Beside a dispensing machine, a swinging support arm holds the programmer's laptop. Design the platform between the two. The arm ends in a flat disc 84 mm across, with four M4 threads 8 mm deep on a 50 mm square about its centre. The arm's link runs out beneath the platform, its top 31 mm below the disc's face. It may carry 15 kg. The laptop is 374 x 245 mm and weighs 2.5 kg. It stands on round rubber feet, 16 mm across and 3 mm high, 157 mm either side of the middle and 97.5 mm before and behind it, and is taken away at the end of a job. People rest their hands on it while typing. The order is for 20 a year, in a clean workshop.

The laptop's feet stand far outside the 84 mm disc, so the platform has to stay stiff well beyond its support. I fold it from 3 mm DC01 as a shallow pan, 372 x 262 mm with 22 mm flanges on all four sides, and mount it upside down. The flanges hang down and stiffen the edges, and the top is a flat surface from which the laptop lifts straight off. The flanges reach 19 mm below the disc's face, and so clear the arm's link by 12 mm.

The size supports all four feet, with about 15 mm of flat surface to spare at the sides. The flanges stop short of the corners, so they fold without tearing and need no welding. That leaves the corners open, where square flange ends and sharp cut edges would scratch a hand that rests there. So the flanges' free corners are rounded to 5 mm in the blank, and all cut edges are broken by 0.5 mm ahead of the coating.

Four 4.5 mm holes match the disc. Button-head M4 screws stand up 2.2 mm, less than the 3 mm feet, so the laptop doesn't touch them.

The tray weighs about 2.8 kg. With the laptop that is 5.3 kg, well inside the arm's 15. It is powder coated white.

CAD program (build123d, mm):

```python
"""Laptop tray."""

from build123d import *

X, Y, Z = Vector(1, 0, 0), Vector(0, 1, 0), Vector(0, 0, 1)
SIDES = (-1, 1)
CLEAR = {4: 4.5, 5: 5.5, 6: 6.6, 8: 9, 10: 11, 12: 13}  # ISO 273, medium; M12 fine
TRAY = (372, 262, 22)
TRAY_T = 3
TRAY_SCREW = 25
TRAY_R = 5  # the flanges' free corners, for resting hands; all cut edges are also broken by 0.5 before coating, which isn't drawn


def at(point, z=Z, x=None):
    """A place with its z axis, and its x axis if that matters."""
    return Plane(Vector(point), x_dir=x, z_dir=z).location


def spread(centre, pattern, u=X, v=Y):
    """A flat pattern laid out about a point."""
    return [Vector(centre) + u * a + v * b for a, b in pattern]


def grid(a, b):
    return [(i * a, j * b) for i in SIDES for j in SIDES]


def rods(points, way, d, length, mode=Mode.ADD):
    with Locations(*[at(p, way) for p in points]):
        Cylinder(d / 2, length, align=(Align.CENTER, Align.CENTER, Align.MIN), mode=mode)


def folded(path, t, r, plane):
    """Section of sheet, t thick to the left of a path that only turns left, with inner bend radius r."""
    points = [Vector(*p) for p in path]
    lefts = [Z.cross((b - a).normalized()) for a, b in zip(points, points[1:])]
    inner = [p + (m + n) * (t / (1 + m.dot(n))) for p, m, n in zip(points, lefts[:1] + lefts, lefts + lefts[-1:])]
    with BuildSketch(plane) as section:
        with BuildLine():
            FilletPolyline(*points, radius=r + t)
            FilletPolyline(*inner, radius=r)
            Line(points[0], inner[0])
            Line(points[-1], inner[-1])
        make_face()
    return section.sketch


def pan(w, h, depth, t):
    """A tray on z = 0 with four flanges that rise to depth; its corners are relieved."""
    for plane, across, along in ((Plane.XZ, w, h), (Plane.YZ, h, w)):
        section = folded([(-across / 2, depth), (-across / 2, 0), (across / 2, 0), (across / 2, depth)], t, t, plane.offset(-along / 2 + 2 * t))
        extrude(section, amount=along - 4 * t, dir=plane.z_dir)


with BuildPart() as part:
    pan(*TRAY, TRAY_T)
    fillet(part.edges().group_by(Axis.Z)[-1].group_by(SortBy.LENGTH)[0], TRAY_R)
    rods(spread((0, 0, 0), grid(TRAY_SCREW, TRAY_SCREW)), Z, CLEAR[4], TRAY_T, Mode.SUBTRACT)

result = part.part
```
